- Four of these per car hold a deck 48 mm above a belly plate: 6,000 a year.
- Datum: the post's axis, at the belly plate's top face.
- Below: a 2 mm plate with an M3 x 8 screw coming up through it.
- Above: a 2 mm deck at 48, with an M3 x 8 screw coming down through it and a 0.6 spring washer under its head.
- Spare motor leads are wound round two of the four posts, six wires of 1.2 mm side by side, and must not chafe.
- Room: a motor passes 4.5 from the axis, and the wires must fit between.
- Loads: up to 70 N along the post when a wheel comes off a sill, and 12.5 N across it when the car hits a wall.
- Indoor use; decks are taken off for repairs.

Wires wound round the post rule out sharp edges, so it is round bar rather than hexagon: 5 mm 6061-T6, sawn, faced to 48 and tapped at both ends. The bar's own surface stays as the outside.

The bottom screw enters by 8 - 2 = 6 and the top one by 5.4. Threads 7.5 deep keep both off the end of the thread. The drill goes to 10, leaving room for the tap's lead.

A 5 mm bar leaves 1 mm of wall round an M3 thread. In a wall hit, with both ends clamped, the post sees 12.5 x 24 = 300 N mm, and 300 / 10.7 = 28 MPa at the tapped end. The alloy yields near 275.

Chamfers of 0.2 take the burr off the ends, so the faces seat flat. The threads are masked during black anodising.

The model, in CadQuery:

```python
"""Lower post."""

import cadquery as cq

PITCH = {2: 0.4, 2.5: 0.45, 3: 0.5, 4: 0.7}
LOWER_POST = 48.0
POST_D = 5.0
POST_THREAD = 7.5
POST_DRILL = 10.0


def profile(*points):
    """A half section of (radius, height) corners, to be revolved about z."""
    return cq.Workplane("XZ").polyline(points).close()


def tapped_end(d, depth, drilled):
    """Blind tapped hole from z = 0 up, with its countersink and the drill's point."""
    core = (d - PITCH[d]) / 2
    section = profile((0, 0), (d / 2 + 0.2, 0), (d / 2, 0.2), (d / 2, depth), (core, depth), (core, drilled), (0, drilled + 0.6 * core))
    return section.revolve(360, (0, 0), (0, 1))


length = LOWER_POST

post = cq.Workplane("XY").circle(POST_D / 2).extrude(length).edges("%CIRCLE").chamfer(0.2)
end = tapped_end(3, POST_THREAD, POST_DRILL)
post = post.cut(end).cut(end.mirror("XY", (0, 0, length / 2)))

result = post
```
